This plate carries the drive of a sealed actuator between two housings. X, Y run from the screw axis, Z forward from the rear housing's back.

- Housings: faces Z 63.5 and 72, outline 57 × 104 (Y −26 to 78), both sealed; M4 at (±20.5, 71) and (±20.5, −20); 3 mm dowels at (±21.7, −12.4).
- Screw bearings: 26 across, Z 22.5 to 38.5; 2000 N both ways, 5 kN in jams.
- Output gear behind them: well 33 across, floor Z 19, hub 15.
- Cover tube: 34.55 across, forward from Z 41.7; twist 6 N m.
- Motor: (0, 50), face Z 69, spigot 17.5, M4 at X ±14.5.
- Gear pin: 5 mm, (7.37, 24.10), ending Z 48.2; its spring bears at Z 38.5.
- Bush: 8 mm, flange 11 × 1, (−10.94, 35.08), flange Z 60.3 to 61.3.
- Circuit board: front face Z 41.6, M3 at (±19, 58), (19.5, 18).
- Leads from the board: two AWG18 to the motor and four AWG28 to the cover tube's sensors, through the plate at X 19, Y 25 to 34.
- 20,000 yearly.

Four axes must agree, so one piece holds them all and its seats are cut in one set-up. I die-cast it in A380, with a 3 mm web and a tower round the screw.

The tower's neck is 31 mm across, which enters the gear's 33 mm well and leaves about 2.5 mm of wall round the bearings. It ends at Z 20.2, 1.2 mm off the gear. Push lands on a shoulder 2.3 mm thick: in a jam, 5000 N over π × 26 × 2.3 mm is 27 MPa of shear. Pull lands on a circlip in a 27.2 mm groove, whose 50 mm² edge sees 100 MPa in a jam and 40 in normal work.

The tube sits 27.3 mm deep in a 34.6 mm socket, and countersunk M3 screws from both sides stop it turning. The gear pin is pressed into a 4.98 mm hole. Cast posts carry the board. Each face has a seal groove 1.6 wide and 1.8 deep, running inside the corner screws.

CAD program (build123d, mm):

```python
"""Middle plate."""

from collections import namedtuple
from math import acos, atan2, cos, degrees, dist, radians, sin, sqrt, tan
from build123d import *

WIDTH, HEIGHT, AXIS_HEIGHT = 57, 104, 26
TOP, MIDDLE = HEIGHT - AXIS_HEIGHT, HEIGHT / 2 - AXIS_HEIGHT
CROWN_R = 600
TOP_R = 13
BOTTOM_R = 11
PLATE_Z = 63.5
FRONT_Z = 72
BOSS_DRAFT = 3
STOCK = 0.4
CORNER_X, CORNER_HIGH, CORNER_LOW = 20.5, 71, -20
CORNERS = [(x, y) for y in (CORNER_HIGH, CORNER_LOW) for x in (-CORNER_X, CORNER_X)]
TRACK = dict(reach=2.1, edge=5.5, least=1)  # the seals pass inside the screws
M3_CORE = 2.5
M3_CLEAR = 3.2
M4_CLEAR = 4.3
M3_SINK = 6.72
M3_TAP = 8.5
M3_DRILL = 10.5
DOWELS = [(-21.7, -12.4), (21.7, -12.4)]
DOWEL_D = 3
DOWEL_SLIP = 0.05
PARTING_Z = (PLATE_Z + FRONT_Z) / 2
WEB_Z, MOTOR_Z, TOWER_Z, TOWER_D = 66, 69, 38.5, 39
NECK_Z, NECK_D = 20.2, 31  # the tower's neck holds the bearings and reaches into the output gear
PAD_X, PAD_W, TUBE_SCREW_Z = 20.5, 10, 55  # a screw from each side holds the cover tube
RIM_W = 4.5
LAND = 1.3
GROOVE_W = 1.6
GROOVE_DEPTH = 1.8
BEARING_Z = 22.5
BEARING_D = 26
BEARING_W = 8
SHOULDER_D = 21
CLIP_Z = BEARING_Z + 2 * BEARING_W
CLIP_D = 27.2
CLIP_GROOVE = 1.3
MOTOR_AT = (0, 50)
SPIGOT_D = 17.5
SPIGOT_BORE = 17.55
MOTOR_SCREWS = [(x, MOTOR_AT[1]) for x in (-14.5, 14.5)]
WINDOW_AT = (19, 32)
POSTS, BOARD_Z, BOARD_T = [(-19, 58), (19, 58), (19.5, 18)], 40, 1.6
Stage = namedtuple("Stage", "module pinion wheel width")
FIRST, SECOND, THIRD = Stage(0.5, 20, 54, 6), Stage(0.7, 15, 46, 7), Stage(0.8, 13, 50, 10)
SHAFT_D = 5
PRESS = 0.02
END_FLOAT = 0.3
BUSH_D = 8
BUSH_FLANGE = 1
BUSH_BOSS = 12
FIRST_Z = 54
PLATE_BOSS_Z = FIRST_Z + FIRST.width + END_FLOAT + BUSH_FLANGE
GEAR_PIN_Z = 3.2
GEAR_PIN_L = 45
CLUSTER_ANGLE = 73
STOP_Z = CLIP_Z + 3.5
TUBE_Z = STOP_Z - 0.3
SOCKET_D = 34.6
UP = (Align.CENTER, Align.CENTER, Align.MIN)
CUT = Mode.SUBTRACT


def polar(r, angle, about=(0, 0)):
    return about[0] + r * cos(radians(angle)), about[1] + r * sin(radians(angle))


def heading(a, b):
    return degrees(atan2(b[1] - a[1], b[0] - a[0]))


def centres(stage):
    return stage.module * (stage.pinion + stage.wheel) / 2


CLUSTER_AT = polar(centres(THIRD), CLUSTER_ANGLE)
SPAN = dist(CLUSTER_AT, MOTOR_AT)
SWING = degrees(acos((SPAN**2 + centres(SECOND) ** 2 - centres(FIRST) ** 2) / (2 * SPAN * centres(SECOND))))
LAYSHAFT_AT = polar(centres(SECOND), heading(CLUSTER_AT, MOTOR_AT) + SWING, CLUSTER_AT)


def drafted(sketch, z0, z1, angle, end_r=0):
    """A prism from z0 to z1 that narrows by its draft, with its far edge rounded."""
    with BuildPart() as prisms:
        for face in sketch.faces():
            with BuildPart() as prism:
                extrude(face, abs(z1 - z0), dir=(0, 0, 1))
                draft(prism.faces().filter_by(Plane.XY, reverse=True), Plane.XY, angle)
                if end_r:
                    fillet(prism.edges().group_by(Axis.Z)[-1], end_r)
    return Pos(0, 0, z0) * (prisms.part if z1 > z0 else prisms.part.mirror(Plane.XY))


def pegs(d, z0, z1, places=((0, 0),), draft=0, mode=Mode.ADD):
    """Round bosses or holes, d across at z0, that narrow toward z1 by their draft."""
    length = abs(z1 - z0)
    with Locations(*[Location((x, y, z0), (0 if z1 > z0 else 180, 0, 0)) for x, y in places]):
        if draft:
            Cone(d / 2, d / 2 - length * tan(radians(draft)), length, align=UP, mode=mode)
        else:
            Cylinder(d / 2, length, align=UP, mode=mode)


def crowned(inset=0):
    """The housing's section with its bowed sides, corners left sharp."""
    low, high, belly, r = inset - AXIS_HEIGHT, TOP - inset, WIDTH / 2 - inset, CROWN_R - inset
    corner = belly - r + sqrt(r**2 - (HEIGHT / 2 - inset) ** 2)
    with BuildSketch() as section:
        with BuildLine():
            ThreePointArc((corner, low), (belly, MIDDLE), (corner, high))
            Line((corner, high), (-corner, high))
            ThreePointArc((-corner, high), (-belly, MIDDLE), (-corner, low))
            Line((-corner, low), (corner, low))
        make_face()
    return section.sketch


def outline():
    with BuildSketch() as section:
        add(crowned())
        fillet(section.vertices().group_by(Axis.Y)[-1], TOP_R)
        fillet(section.vertices().group_by(Axis.Y)[0], BOTTOM_R)
    return section.sketch


def notched(inset, reach, edge, least):
    """The section less a channel round each corner screw."""
    with BuildSketch() as section:
        add(crowned(inset))
        with Locations(*[(x + (10 if x > 0 else -10), y + (10 if y > 0 else -10)) for x, y in CORNERS]):
            side = 20 + 2 * (reach + inset)
            RectangleRounded(side, side, reach + inset, mode=CUT)
        beyond = [v for v in section.vertices() if abs(v.X) > CORNER_X + 1 or not CORNER_LOW - 1 < v.Y < CORNER_HIGH + 1]
        fillet(beyond, max(edge - inset, least))
    return section.sketch


def flanks(x, z):
    """Two planes that look outward, to the left and to the right."""
    return [Plane((side * x, 0, z), z_dir=(side, 0, 0)) for side in (-1, 1)]


def plate_casting():
    with BuildSketch() as groove:
        add(notched(LAND, **TRACK))
        add(notched(LAND + GROOVE_W, **TRACK), mode=CUT)
    with BuildSketch() as tower:  # it holds the cover tube and the cluster gear's pin
        grow = (WEB_Z - TOWER_Z) * tan(radians(1))
        Circle(TOWER_D / 2 + grow)
        with Locations(CLUSTER_AT):
            Circle(BUSH_BOSS / 2 + grow)
        fillet(tower.vertices().sort_by_distance((*polar(TOWER_D / 2, CLUSTER_ANGLE), 0))[:2], 2)
        RectangleRounded(2 * (PAD_X + (WEB_Z - TUBE_SCREW_Z) * tan(radians(1))), PAD_W + 2, 2)
        fillet([v for v in tower.vertices() if abs(v.X) > TOWER_D / 2 - 1 and PAD_W / 2 < abs(v.Y) < PAD_W], 1)
    with BuildPart() as casting:
        for face, web, way, radius in ((PLATE_Z, WEB_Z, -1, 0), (FRONT_Z, MOTOR_Z, 1, 0.6)):
            add(drafted(outline(), PARTING_Z, face, 1))
            add(drafted(notched(RIM_W, **TRACK), face, web, BOSS_DRAFT, radius), mode=CUT)
            pegs(2 * DOWEL_D, face, web, DOWELS, -BOSS_DRAFT)
            extrude(Pos(0, 0, face) * groove.sketch, GROOVE_DEPTH, dir=(0, 0, -way), mode=CUT)
        add(drafted(tower.sketch, WEB_Z, TOWER_Z, 1, 0.8))
        pegs(6, BOARD_Z + BOARD_T, WEB_Z, POSTS, -1)
        pegs(BUSH_BOSS, PLATE_BOSS_Z, WEB_Z, [LAYSHAFT_AT], -BOSS_DRAFT)
        gear_side = casting.faces().filter_by(Plane.XY).filter_by_position(Axis.Z, WEB_Z - 0.1, WEB_Z + 0.1)[0]
        fillet([edge for root in gear_side.inner_wires() for edge in root.edges()], 0.6)
        pegs(NECK_D, NECK_Z, TOWER_Z, draft=-1.5)
        fillet(casting.edges(Select.LAST).filter_by(GeomType.CIRCLE), 1)
        pegs(SOCKET_D - 1.5 * STOCK, MOTOR_Z, TUBE_Z + STOCK, draft=1.5, mode=CUT)
        pegs(BEARING_D - 1.5 * STOCK, TUBE_Z + STOCK, BEARING_Z + STOCK, draft=1.5, mode=CUT)
        pegs(SHOULDER_D, NECK_Z, BEARING_Z + STOCK, draft=-BOSS_DRAFT, mode=CUT)
        pegs(BUSH_D, GEAR_PIN_Z + GEAR_PIN_L, MOTOR_Z, [CLUSTER_AT], -2, CUT)
        pegs(SHAFT_D - 2 * STOCK, GEAR_PIN_Z + GEAR_PIN_L, TOWER_Z, [CLUSTER_AT], 2, CUT)
        pegs(BUSH_D - 2 * STOCK, MOTOR_Z, FIRST_Z, [LAYSHAFT_AT], BOSS_DRAFT, CUT)
        pegs(SPIGOT_D - STOCK, MOTOR_Z, WEB_Z, [MOTOR_AT], BOSS_DRAFT, CUT)
        with BuildSketch(Plane.XY.offset(WEB_Z)):
            with Locations(WINDOW_AT):
                SlotOverall(16, 8, rotation=90)
        extrude(amount=MOTOR_Z - WEB_Z, mode=CUT)
    return casting.part


with BuildPart() as plate:
    add(plate_casting())
    pegs(SOCKET_D, MOTOR_Z, TUBE_Z, mode=CUT)
    with Locations(*flanks(PAD_X + 0.2, TUBE_SCREW_Z)):
        CounterSinkHole(M3_CLEAR / 2, M3_SINK / 2 + 0.2, 5, 90)
    pegs(BEARING_D, TUBE_Z, BEARING_Z, mode=CUT)
    pegs(CLIP_D, CLIP_Z, CLIP_Z + CLIP_GROOVE, mode=CUT)
    pegs(BUSH_D, PLATE_BOSS_Z, MOTOR_Z, [LAYSHAFT_AT], mode=CUT)
    pegs(SHAFT_D - PRESS, TOWER_Z, MOTOR_Z, [CLUSTER_AT], mode=CUT)
    pegs(SPIGOT_BORE, WEB_Z, MOTOR_Z, [MOTOR_AT], mode=CUT)
    pegs(M4_CLEAR, PLATE_Z, FRONT_Z, CORNERS + MOTOR_SCREWS, mode=CUT)
    pegs(DOWEL_D + DOWEL_SLIP, PLATE_Z, FRONT_Z, DOWELS, mode=CUT)
    pegs(3, BOARD_Z, BOARD_Z + BOARD_T + M3_TAP, POSTS, mode=CUT)
    pegs(M3_CORE, BOARD_Z, BOARD_Z + BOARD_T + M3_DRILL, POSTS, mode=CUT)

result = plate.part
```
